This is the body of a disposable dish in which cells grow and are viewed from below through a bonded cover glass. Heights are from the bench; everything is centred on one axis.
- Stage insert: takes a base 35 to 38 mm across and holds the lowest 5 mm of the body, which is 10 to 12 mm high.
- Cover glass: 24 mm across, 0.175 mm thick, lower face at 0.275 mm, under 0.15 mm of silicone applied wet. Clear view at least 18 mm.
- Objective: its 10 mm front comes within 0.13 mm of the glass, anywhere in that view.
- Lid: loose, 37.1 mm inside at the rim, resting on three points with up to 10 N.
- Stacking: the base enters a ring on the lid below, 35.5 mm inside at its root, widening upwards by 10° a side, and 0.6 mm high.
- Contents: 5 ml, at least 3 mm below the rim.
- Transparent; used at 37 °C; outside wiped with 70% ethanol.
- 500,000 a year, without hand trimming.

The glass and the objective fix the underside, so I start there. The seat lies at 0.6 mm and the floor's underside at 0.2 mm, which leaves the lens 0.055 mm clear of the floor. A foot 0.2 mm high carries the dish, on a 32.4 mm circle outside the lens's 28 mm sweep.

The 20.5 mm window leaves 1.75 mm of bond on the glass. Its lower edge is sharp to stop wet adhesive, and the 25 mm seat leaves a 0.5 mm gutter for surplus.

Clear medical polystyrene, injection moulded, suits the volume. Walls are 0.85 mm with 3° of draft. The core forms the inside and the window, the cavity the seat and foot. The gate sits on a 0.1 mm pad in a gap in the foot, so its mark never bears.

The 35.0 mm base has 0.3 mm of play in the ring; the 36.1 mm rim has 0.5 mm in the lid. At 10.8 mm high, 5 ml stand 4.3 mm below the rim.

CAD program (CadQuery, mm):

```python
"""Dish."""

from math import radians, tan
import cadquery as cq

BASE_D, DISH_H = 35.0, 10.8  # "dish 35": sits in stage holders for 35 mm dishes
DRAFT = 3
WALL = 0.85
FLOOR = 1.0
FLOOR_FILLET = 0.4
BASE_FILLET = 0.1  # crisp, so that the wall catches in the ring of the lid below
FOOT_D, FOOT_W, FOOT_H, FOOT_GAP = 32.4, 0.6, 0.2, 27  # diameter on the rib's centre line; the gap in degrees
WINDOW_D, WINDOW_SLOPE = 20.5, 25
SEAT_D = 25.0  # round the glass it leaves a gutter for surplus adhesive
SEAT_DEPTH, SEAT_FILLET = 0.4, 0.1  # sinks bond and glass under the floor's face
RIB_DRAFT = 10
EDGE_FILLET, ROOT_FILLET = 0.2, 0.2
PIP_D = 1.2  # the valve gate's pad, in the gap of the foot
PIP_H = 0.1  # lower than the foot, so that the gate mark never bears


def lean(height, angle=DRAFT):
    return height * tan(radians(angle))


RIM_R = BASE_D / 2 + lean(DISH_H - FOOT_H)
FLOOR_Z = FOOT_H + FLOOR
SEAT_Z = FOOT_H + SEAT_DEPTH


def fillet_corners(sketch, radius, *points):
    for point in points:
        sketch = sketch.reset().vertices(cq.selectors.NearestToPointSelector(point)).fillet(radius)
    return sketch.reset()


def rib(d, width, z, height):
    """The section of a drafted ring on the face at z: root, crest, crest, root, outward."""
    crest = width - 2 * lean(abs(height), RIB_DRAFT)
    return [((d - width) / 2, z), ((d - crest) / 2, z + height), ((d + crest) / 2, z + height), ((d + width) / 2, z)]


foot = rib(FOOT_D, FOOT_W, FOOT_H, -FOOT_H)
base, rim = (BASE_D / 2, FOOT_H), [(RIM_R, DISH_H), (RIM_R - WALL, DISH_H)]
floor_edge = (BASE_D / 2 - WALL + lean(FLOOR), FLOOR_Z)
window_top = (WINDOW_D / 2 + lean(FLOOR_Z - SEAT_Z, WINDOW_SLOPE), FLOOR_Z)
window_edge = (WINDOW_D / 2, SEAT_Z)
seat = [(SEAT_D / 2, SEAT_Z), (SEAT_D / 2 + lean(SEAT_DEPTH, RIB_DRAFT), FOOT_H)]

# From the window's sharp edge, which stops the wet adhesive, outward: seat, foot, wall, rim, and back along the floor
section = cq.Sketch().polygon([window_edge, *seat, *foot, base, *rim, floor_edge, window_top, window_edge])
section = fillet_corners(section, SEAT_FILLET, seat[0])
section = fillet_corners(section, ROOT_FILLET, foot[0], foot[-1])
section = fillet_corners(section, BASE_FILLET, base)
section = fillet_corners(section, EDGE_FILLET, *rim, window_top)
section = fillet_corners(section, FLOOR_FILLET, floor_edge)
dish = cq.Workplane("XZ").placeSketch(section).revolve(360, (0, 0, 0), (0, 1, 0))

# Gap in the foot, with the gate
half_gap = lean(FOOT_D, FOOT_GAP / 2)
gap = (
    cq.Workplane("XY")
    .polyline([(0, 0), (FOOT_D, -half_gap), (FOOT_D, half_gap)])
    .close()
    .extrude(FOOT_H, taper=RIB_DRAFT)
)
pip = (
    cq.Workplane("XY", origin=(FOOT_D / 2, 0, FOOT_H))
    .circle(PIP_D / 2)
    .extrude(-PIP_H, taper=RIB_DRAFT)
)

result = dish.cut(gap).union(pip)
```
